A motion sensor on a ball joint carries a mains lead, which users must not be able to wind up. This ball member may tilt 30 degrees all round but not turn; the sensor pans on its stem instead, up to a stop.

In mm from the ball's centre, stem up:
- Socket and plunger suit a 14 mm ball and a 6 mm stem.
- A fixed 3 mm pin points at the centre from one side, level with it, its tip 5 away. Turning play: at most 6 degrees each way.
- Stacked on the stem: an M6-threaded platform from 13.2 to 23.2, a pad to 24, the sensor's 1.2 base to 25.2, a 3 mm stop arm to 28.2, and an M6 lock nut 7 high.
- The arm must not turn on the stem. Hands bring 2 N m against the stop.
- Corrosive mist; 10 needed a year.

The turning lock has to leave both tilts free. A straight groove down one side of the ball does this: the groove slides past the pin in one direction and the ball rolls about the pin in the other, but it cannot spin. The groove is 4.2 mm wide for the 3 mm pin, so the play is about 0.6 / 6.7 rad, or 5 degrees each way. Its floor lies 3.4 mm from the axis, which clears the pin's tip by 1.6 mm upright and about 0.2 mm at full tilt, and leaves the 6 mm stem uncut.

From 25.2 mm up, two flats 4.5 mm apart key the stop arm. They start exactly at the top of the sensor's base, which turns on the full round below. At 2 N m the flattened stem sees about 112 MPa in torsion, which 303 stainless steel bears.

The stem is 37 mm long, so the thread comes 1.8 mm through the lock nut. The piece is turned, groove and flats are milled, and the ball is polished.

The part in OpenSCAD (millimetres):

```openscad
// Sensor stud. A ball stud with a groove for the socket's pin, and two flats for the stop arm.

$fn = 96;

SHEET = 1.2;
BALL_D = 14;
STUD_D = 6;
BALL_FLAT = 6.5;
PAD_TOP = 24;
BALL_GROOVE = 4.2;
BALL_GROOVE_FLOOR = 3.4;
SENSOR_STUD_L = 37;
STUD_FLATS = 4.5;
FLATS_Z = PAD_TOP + SHEET;

module ball_stud(length) {
    rotate_extrude()
        polygon([
            [0, 0],
            [STUD_D / 2, 0],
            [STUD_D / 2, length - 0.7],
            [STUD_D / 2 - 0.7, length],
            [0, length]
        ]);
    difference() {
        sphere(d = BALL_D);
        translate([-BALL_D, -BALL_D, -BALL_FLAT - BALL_D])
            cube([2 * BALL_D, 2 * BALL_D, BALL_D]);
    }
}

difference() {
    ball_stud(SENSOR_STUD_L);
    translate([-BALL_GROOVE_FLOOR - BALL_D, -BALL_GROOVE / 2, -BALL_D / 2])
        cube([BALL_D, BALL_GROOVE, BALL_D]);
    for (side = [-1, 1])
        translate([side * (STUD_FLATS + STUD_D) / 2 - STUD_D / 2, -STUD_D / 2, FLATS_Z])
            cube([STUD_D, STUD_D, SENSOR_STUD_L]);
}
```
